- Closes the back of the slot through which a floor cleaning robot's lidar looks out, and keeps dust and splashes from what lies behind.
- Datum: the lidar's upright axis, on the robot's centre line.
- The lidar must see 270 degrees, evenly to left and right. Its base is 60 mm square.
- The slot is 49 mm high, between the deck and a steel ceiling.
- The body's steel sides have their inner faces 237.5 mm from the centre line. At the slot's height they begin 270 mm behind the axis.
- A cable hole in the deck, 18 mm across, must stay behind the wall. It lies 76 mm behind the axis and 12 to the right.
- Besides its own weight, it helps to hold up the ceiling, which carries a camera and, on two rubber pads 3 mm ahead of the axis, the front of the shut hood. The hood presses with about 3 N, and with more when someone leans on it.
- 500 a year.

A view of 270 degrees means that nothing may stand ahead of two lines running back from the axis at 45 degrees. The wall follows them as a wedge: a flat 90 mm wide, 48 mm behind the axis, then two straight flanks to the body's sides. Its front corners lie at atan(48/45) = 46.8 degrees, so about 274 degrees stay open. The flat clears the lidar's base by 18 mm and passes ahead of the cable hole.

One strip of 1.5 mm DC01, 49 high, makes the whole wall with four bends. It is laser cut and folded, so it needs no tool of its own. The last bends turn 25 mm tabs back along the body's sides, where they lie flat for welding; the top edge is welded to the ceiling. All bends have an inside radius of 3 mm.

The wall stands on the deck on its edge. The flat alone puts 90 x 1.5 = 135 mm2 of steel under the ceiling, so even 300 N straight down on it makes only 2.2 MPa, under a fiftieth of what would yield or buckle it.

But the pads stand 3 + 48 = 51 mm ahead of the flat, so their load bends it too. If the flat alone had to hold the ceiling level, the hood's 3 N would make 3 x 51 / (90 x 1.5^2 / 6) = 4.5 MPa, which is harmless, but 300 N would make about 450 MPa, far past yield. When someone leans on the hood, most of that bending must therefore go into the body's sides, which are welded to the ceiling round the nose. No sum here shows that they take enough of it: press on the front of the shut hood with 300 N on the first robot, and see that neither the wall nor the ceiling stays bent.

The part in CadQuery (millimetres):

```python
"""Slot wall. The wedge behind the lidar.

x runs to the robot's left, y to its tail, z up from the floor. The lidar's axis stands at x = 0, y = -282.
"""

import cadquery as cq

BODY_PLAN = (239, -322, 323, 52, 14)
BODY_T = 1.5
DECK_Z = 247
SLOT_TOP = 296
SLOT_END = -12
WEDGE_HALF, WEDGE_Y = 45, -234

BODY_IN = BODY_PLAN[0] - BODY_T
WEDGE = [(BODY_IN, SLOT_END - 1), (WEDGE_HALF, WEDGE_Y), (-WEDGE_HALF, WEDGE_Y), (-BODY_IN, SLOT_END - 1)]

wall = (
    cq.Workplane("XY", origin=(0, 0, DECK_Z))
    .polyline([(-BODY_IN, SLOT_END + 24), *WEDGE[::-1], (BODY_IN, SLOT_END + 24)])
    .close()
    .extrude(SLOT_TOP - DECK_Z)
    .edges("|Z and (not >Y)")
    .fillet(3 + BODY_T)
    .faces(">Y or >Z or <Z")
    .shell(-BODY_T)
)

result = wall
```
